- Covers the middle of a wet drip tray: hides three screws, lets three lamps shine up, and leads water away from a neck. Heights are from the tray's flat seat, Ø68 mm.
- Neck: Ø22 mm, up to +11.9, with a 1.5 mm O-ring in a Ø19.6 mm groove from +1.9 to +3.9.
- Lamps: Ø5 mm, tips at +1.5, on a 20.5 mm radius at 90°, 210° and 330°.
- Screw heads: Ø5.7 x 1.65 mm, same radius, at 30°, 150° and 270°.
- A moving skirt, Ø28 mm inside and Ø33 mm outside, comes down to +6.9; its roof comes down to +11.9.
- Comes off by hand for the dishwasher, and goes back only with the lamps uncovered.
- 2,000 a year.

The cover must come off by hand and go back at a set angle, so it has neither screws nor a thread. The bore, Ø22.2 mm, pushes over the neck's O-ring, which holds by friction; a 0.7 mm chamfer leads it on.

Three pockets in the underside, Ø6 x 2 mm, drop over the screw heads. They set the angle, so the three Ø5.2 mm windows always stand over the lamps.

The disc is Ø64 x 4 mm, which leaves 2 mm above the pockets. A Ø26 mm boss rises to 11 mm inside the moving skirt, with 1 mm of air all round and 0.9 mm under the skirt's roof at full stroke. Water off the skirt therefore falls outside the boss.

White acetal takes the dishwasher and slides easily over the O-ring. At 2,000 a year it is turned from bar; pockets and windows are milled in one set-up, so they agree in angle.

CAD program (CadQuery, mm):

```python
"""Ring nut. Pushes onto the neck's O-ring and pulls off for washing. Its pockets take the tray screws' heads, which set its windows over the LEDs."""

from math import cos, radians, sin
import cadquery as cq

LED_CIRCLE_R = 20.5
LED_ANGLE = 90
NUT_D, NUT_EDGE, WINDOW_D = 64, 0.5, 5.2
NUT_H, BOSS_D, BOSS_H, NUT_BORE, KEY_D, KEY_H = 4, 26, 11, 22.2, 6, 2
LEAD_IN = 0.7


def ring(radius, start, count=3):
    return [(radius * cos(radians(a)), radius * sin(radians(a))) for a in range(start, start + 360, 360 // count)]


LEDS, TRAY_SCREWS = ring(LED_CIRCLE_R, LED_ANGLE), ring(LED_CIRCLE_R, -LED_ANGLE)

boss = cq.Workplane("XY").circle(BOSS_D / 2).extrude(BOSS_H).faces(">Z").edges().chamfer(NUT_EDGE)
bore = cq.Workplane("XY").circle(NUT_BORE / 2).extrude(BOSS_H)
keys = cq.Workplane("XY").pushPoints(TRAY_SCREWS).circle(KEY_D / 2).extrude(KEY_H)
windows = cq.Workplane("XY").pushPoints(LEDS).circle(WINDOW_D / 2).extrude(NUT_H)

nut = (
    cq.Workplane("XY")
    .circle(NUT_D / 2)
    .extrude(NUT_H)
    .faces(">Z")
    .edges()
    .chamfer(NUT_EDGE)
    .union(boss)
    .cut(bore)
    .faces("<Z")
    .edges(cq.selectors.RadiusNthSelector(0))
    .chamfer(LEAD_IN)
    .cut(keys)
    .cut(windows)
)

result = nut
```
